Between a gripper's air cylinder and the magnet chamber below it, this piece seals 8 bar, guides a 9.97 mm piston rod and serves as the piston's lower stop at z 8.3, under 1330 N. It drops from above into a 40 mm bore onto a ledge between z 0 and z 2, whose opening is 22 x 30.8 mm with 7.5 mm corners; an air passage enters the bore just above z 8.3, and no seal may rub over it. A steel channel with a 16 mm centre hole, its top at z 0, hangs from it by M3 screws at y ±12.5 and must stay square within about 0.4 degrees. The yearly need is 800.

Most of it is round, so it is turned from 6061, with the key, face groove and screw holes milled after. The disc is 39.94 mm across and lies on the ledge from z 2 to z 8.3.

An O-ring round the rim would rub over the air passage on its way in. I put it in a face groove in the underside, 33.4 to 37.6 mm across and 1.2 mm deep, and the air above presses the divider onto the ledge.

The key is 21.9 x 30.4 mm; its 0.1 mm of play over 14.4 mm of straight side gives 0.4 degrees. It ends 0.2 mm short of the ledge's lower face, so the channel's screws clamp the ledge itself.

A 15.8 mm hub reaches into the channel's hole and makes room for a 6 mm long bush below the rod seal's 14 mm groove.

CAD program (build123d, mm):

```python
"""Divider."""

from collections import namedtuple
from math import radians, tan
from build123d import *

Thread = namedtuple("Thread", "d pitch drill clear head")
M3 = Thread(3, 0.5, 2.5, 3.4, 6.72)  # head: the countersink for ISO 10642
DRILL_POINT = 0.5 / tan(radians(59))  # length of a 118 degree point for each mm of diameter
MOUTH = 0.3  # lead-in of holes and seats
EDGE = 0.2  # lead-in of the screw holes
CEILING_Z = 45.7
SHUNT_HOLE_D = 16
SHUNT_SCREW_Y = 12.5
SHUNT_TAPPED = 4.5
SHUNT_DRILLED = 5.5
BORE_D = 40
LEDGE_H = 2
FLOOR_Z = 54
SPIGOT_PLAY, SPIGOT_EDGE = 0.06, 0.5
RING_GLAND = 1.2
KEYWAY_W = 22
KEYWAY_L = 30.8
DIVIDER_D, DIVIDER_H = BORE_D - SPIGOT_PLAY, FLOOR_Z - CEILING_Z
KEY_W, KEY_L, KEY_R, KEY_EDGE, NIP = KEYWAY_W - 0.1, KEYWAY_L - 0.4, 8, 0.4, 0.2
FACE_GROOVE_ID = 33.4
FACE_GROOVE_OD = 37.6
HUB_D, HUB_L = SHUNT_HOLE_D - 0.2, 2.6
ROD_SIZE = 10
ROD_WAY_D = 10.3
BUSH_D = 12
BUSH_L = 6
ROD_GROOVE_D = 14
ROD_GROOVE_Z = 4.1
ROD_GROOVE_W = 3.15
DOWN = (Align.CENTER, Align.CENTER, Align.MAX)
UP = (Align.CENTER, Align.CENTER, Align.MIN)


def on_face(normal, *points):
    """Places for holes that enter a face with this outward normal."""
    return Locations(*[Plane(origin=p, z_dir=normal) for p in points])


def hole(d, depth, point=False, mouth=0.0):
    """A hole at each current place, with the drill's point and a 45 degree lead-in if asked."""
    Cylinder(d / 2, depth, align=DOWN, mode=Mode.SUBTRACT)
    if point:
        with Locations((0, 0, -depth)):
            Cone(0, d / 2, d * DRILL_POINT, align=DOWN, mode=Mode.SUBTRACT)
    if mouth:
        Cone(d / 2, d / 2 + mouth, mouth, align=DOWN, mode=Mode.SUBTRACT)


def tapped(thread, depth, drilled, point=True, mouth=MOUTH):
    hole(thread.drill, drilled, point)
    hole(thread.d, depth, mouth=mouth)


def groove(inner_d, outer_d, z, width):
    """Cuts a ring about the axis, from z upward."""
    with BuildSketch(Plane.XY.offset(z)) as ring:
        Circle(outer_d / 2)
        Circle(inner_d / 2, mode=Mode.SUBTRACT)
    extrude(ring.sketch, amount=width, mode=Mode.SUBTRACT)


def rim(part, d, z):
    """The round edge of this diameter at this height."""
    return part.edges().filter_by(GeomType.CIRCLE).filter_by(lambda e: abs(2 * e.radius - d) < 1e-3 and abs(e.arc_center.Z - z) < 1e-3)


with BuildPart() as divider:
    with BuildSketch(Plane.XY.offset(NIP)):
        RectangleRounded(KEY_W, KEY_L, KEY_R)
    extrude(amount=LEDGE_H - NIP)
    chamfer(divider.edges().group_by(Axis.Z)[0], KEY_EDGE)
    with Locations((0, 0, NIP)):
        Cylinder(HUB_D / 2, HUB_L + NIP, align=DOWN)
    with Locations((0, 0, LEDGE_H)):
        Cylinder(DIVIDER_D / 2, DIVIDER_H - LEDGE_H, align=UP)
    chamfer(rim(divider, HUB_D, -HUB_L) + rim(divider, DIVIDER_D, LEDGE_H) + rim(divider, DIVIDER_D, DIVIDER_H), SPIGOT_EDGE)
    groove(FACE_GROOVE_ID, FACE_GROOVE_OD, LEDGE_H, RING_GLAND)
    with on_face((0, 0, -1), (0, 0, -HUB_L)):
        hole(BUSH_D, BUSH_L, mouth=MOUTH)
        hole(ROD_WAY_D, HUB_L + DIVIDER_H)
    groove(ROD_SIZE, ROD_GROOVE_D, ROD_GROOVE_Z, ROD_GROOVE_W)
    with on_face((0, 0, -1), (0, -SHUNT_SCREW_Y, NIP), (0, SHUNT_SCREW_Y, NIP)):
        tapped(M3, SHUNT_TAPPED, SHUNT_DRILLED, mouth=EDGE)

result = divider.part
```
